A second thyristor's cathode must reach the AC track on the far side of a plus track, with 250 A rms. From the circuit's centre, with the tracks' top as height zero, the cathode's contact plate covers x 9 to 24, y -4.2 to 10.8 at height 2.2 mm, and the AC track lies beyond x -7.5, down to y -12.8. There a chip's edge at y -5.7 and a terminal's foot from x -17 bound the landing. The plus track (x ±6.5) and a clip over x -22 to -0.8, y -4 to 5, 3.3 mm high, may be 1,200 V away and need 1 mm of gel. Make 40,000 a year.

The way is blocked by the clip, so the strap swings aside. Its head is 9 mm wide on the plate, turns at 45° and runs on as a lane 6.2 mm wide. The lane fits the 7.1 mm between the chip's edge and the track's edge. Seen from above, it passes the clip at 2.4 mm and the slanted part does so at 1.3 mm.

It stays level, 2.3 mm above the plus track, and steps down only at x -8.5, once it is over the AC track. The toe has 5 mm of flat, or 31 mm² of solder, and stops 0.7 mm from the terminal's foot.

Copper 1 mm thick gives 6.2 mm² in the lane. Over the whole 38 mm that is at most 0.15 milliohm with the copper at 125 °C, or 9.4 W at 250 A, which the soldered ends carry away. A progressive die cuts the outline and bends the step.

CAD program (CadQuery, mm):

```python
"""Cathode bridge. Carries the current of chip 2 over the plus track to the foot of the AC terminal.

It is drawn along y, with its lane centred on x = 0: y here is the brief's x, x here is -9.5 minus the brief's y,
and the tracks' top, the brief's height zero, is at z = 4.33.
"""

import math

import cadquery as cq

BASE_T = 3
SOLDER = 0.1  # each layer
CERAMIC_T = 0.63
FOIL_T = 0.3
FOIL_Z = BASE_T + SOLDER
CERAMIC_Z = FOIL_Z + FOIL_T
TRACK_Z = CERAMIC_Z + CERAMIC_T
COPPER_Z = TRACK_Z + FOIL_T
TOE_Z = COPPER_Z + SOLDER  # underside of all that is soldered to a track
CHIP_T = 0.4
SPACER_T = 0.5
PLATE_T = 1
CLIP_W, CLIP_T, CLIP_R, CLIP_Y = 9, 1, 1, 0.5
CLIP_HEAD_X = 22
BRIDGE_W, BRIDGE_Y, BRIDGE_TURN_X, BRIDGE_KNEE_X, BRIDGE_TOE_X = 6.2, -9.5, 10, -8.5, -16.3
CHIP_Z = TOE_Z + SPACER_T + SOLDER
PLATE_Z = CHIP_Z + CHIP_T + SOLDER
CLIP_Z = PLATE_Z + PLATE_T + SOLDER
CLIP_DROP = CLIP_Z - TOE_Z
BRIDGE_EDGES = [[(head, CLIP_HEAD_X), (head, turn), (lane, turn - abs(head - lane))] for head, lane, turn in (
    (BRIDGE_Y - CLIP_Y + CLIP_W / 2, BRIDGE_W / 2, BRIDGE_TURN_X + CLIP_W / 2),
    (BRIDGE_Y - CLIP_Y - CLIP_W / 2, -BRIDGE_W / 2, BRIDGE_TURN_X))]

right, left = BRIDGE_EDGES
lane_y = left[-1][1]

# (y, z) corners of the 45 degree bends, above and below the strip
miter = CLIP_T / 2 * math.tan(math.radians(22.5))
knee_top = (BRIDGE_KNEE_X - miter, CLIP_Z + CLIP_T)
knee_bottom = (BRIDGE_KNEE_X + miter, CLIP_Z)
foot_top = (BRIDGE_KNEE_X - CLIP_DROP - miter, TOE_Z + CLIP_T)
foot_bottom = (BRIDGE_KNEE_X - CLIP_DROP + miter, TOE_Z)


def bend_edges(a, b):
    """The two edges across the strip at the (y, z) corners a and b."""
    return cq.selectors.NearestToPointSelector((0, *a)) + cq.selectors.NearestToPointSelector((0, *b))


lane = (
    cq.Workplane("YZ")
    .polyline([
        (lane_y, CLIP_Z + CLIP_T), knee_top, foot_top, (BRIDGE_TOE_X, TOE_Z + CLIP_T),
        (BRIDGE_TOE_X, TOE_Z), foot_bottom, knee_bottom, (lane_y, CLIP_Z),
    ])
    .close()
    .extrude(BRIDGE_W / 2, both=True)
    .edges(bend_edges(knee_top, foot_bottom)).fillet(CLIP_R + CLIP_T)
    .edges(bend_edges(knee_bottom, foot_top)).fillet(CLIP_R)
)

bridge = (
    cq.Workplane("XY", origin=(0, 0, CLIP_Z))
    .polyline([*left, (BRIDGE_W / 2, lane_y), *right[::-1]])
    .close()
    .extrude(CLIP_T)
    .union(lane)
)

result = bridge
```
